In the rear of a mortar gun's barrel, this part holds the drive shaft's bearings and seals. Positions run forward from the barrel's rear end.

- Barrel: bored to 34.4 mm, 52.5 mm deep for this part, with a 4 mm drain hole through its underside at 42.5 mm. It must stay put under 182 N of thrust either way.
- Two 6000 bearings (26 mm outside, 8 mm wide) at 4.5 to 12.5 and 24.5 to 32.5 mm, with a 12 mm spacer between their outer rings. A DIN 472 circlip, 26 × 1.2, holds them from behind.
- Two lip seals, 14 × 22 × 5, run on a sleeve that is 13.95 mm in diameter from 35 to 50 mm. Leakage past the front one must drain out below, before the rear one.
- Ahead of that the sleeve steps up to 19.5 mm, then to a 25 mm flange whose rear face is at 52.8 mm.
- Mortar and hose water reach the front face.
- Bearings and seals are fitted from the rear.
- 4,000 a year.

Bearings and seals enter from behind, so every bore opens to the rear and one chucking in the lathe reaches them all. Mild steel S235 turns well and can be tacked to the barrel.

The bearing seat, finished once the housing is tacked in, is 26.01 mm, a push fit, with a shoulder at 32.5 mm and a standard circlip groove, 27.2 × 1.3 mm, behind. The seals sit at 35 and 45 mm in 22 mm bores with 20° lead-ins. Between them a 23 mm chamber, 5 mm long, drains through a 4 mm hole. A 2 mm web stops the front seal. Its 20 mm hole leaves 0.25 mm round the sleeve's step, a close gap to pack with grease.

Outside, the part is 34.43 mm for a press fit of 0.03 mm, but only on a 4 mm land at each end. Between them it is turned down to 29 mm, which saves mass and keeps the press fit's squeeze off the bearing seats.

CAD program (CadQuery, mm):

```python
"""Bearing housing. Z runs forward from the barrel's rear end, and +X points down."""

from math import radians, tan
import cadquery as cq

REGISTER_D = 34.4  # the rear end is bored true for the bearing housing
BEARING_OD = 26
BEARING_W = 8
SEAL_OD = 22
SEAL_W = 5
BORE_GROOVE_D = 27.2
BORE_GROOVE_W = 1.3
BEARING_X, SEAT_D = 4.5, BEARING_OD + 0.01  # seat H7, bored after the tacks
SPACER_L = 12
BEARINGS_X = (BEARING_X, BEARING_X + BEARING_W + SPACER_L)
SHOULDER_X = BEARINGS_X[1] + BEARING_W
CHAMBER_D, CHAMBER_L, WEEP_D = 23, 5, 4  # between the seals: what passes the front one drains out below
SEAL_X = SHOULDER_X + 2.5  # clear of the sleeve's lead-in
SEALS_X, WEEP_X = (SEAL_X, SEAL_X + SEAL_W + CHAMBER_L), SEAL_X + SEAL_W + CHAMBER_L / 2
WEB_T, WEB_D = 2, 20  # the stop for the front seal, and the fixed half of the labyrinth
HOUSING_D, HOUSING_L = REGISTER_D + 0.03, SEALS_X[1] + SEAL_W + WEB_T
WAIST_D, LAND = 29, 4  # it is tight on a land at each end, clear of the bearing seats
CHAMFER, LEAD_IN = 0.5, tan(radians(20))  # slope of the lead-ins for the seals


def housing_bore():
    """Radius and place along the barrel: bearing seat, rear seal's seat, drain chamber, front seal's seat and web."""
    seat, chamber, seal, web = SEAT_D / 2, CHAMBER_D / 2, SEAL_OD / 2, WEB_D / 2
    (rear, front), ramp = SEALS_X, (chamber - seal) / LEAD_IN
    return [(seat + CHAMFER, 0), (seat, CHAMFER), (seat, SHOULDER_X), (chamber, SHOULDER_X), (chamber, rear - ramp), (seal, rear), (seal, rear + SEAL_W),
            (chamber, rear + SEAL_W + ramp), (chamber, front - ramp), (seal, front), (seal, front + SEAL_W), (web, front + SEAL_W), (web, HOUSING_L)]


housing = (
    cq.Workplane("XZ")
    .polyline([
        *housing_bore(),
        (HOUSING_D / 2 - CHAMFER, HOUSING_L),
        (HOUSING_D / 2, HOUSING_L - CHAMFER),
        (HOUSING_D / 2, HOUSING_L - LAND),
        (WAIST_D / 2, HOUSING_L - LAND),
        (WAIST_D / 2, LAND),
        (HOUSING_D / 2, LAND),
        (HOUSING_D / 2, 0),
    ])
    .close()
    .revolve(360, (0, 0, 0), (0, 1, 0))
)

groove = (
    cq.Workplane("XY", origin=(0, 0, BEARING_X - BORE_GROOVE_W))
    .circle(BORE_GROOVE_D / 2)
    .extrude(BORE_GROOVE_W)
)
weep = cq.Workplane("YZ", origin=(0, 0, WEEP_X)).circle(WEEP_D / 2).extrude(HOUSING_D)

result = housing.cut(groove).cut(weep)
```
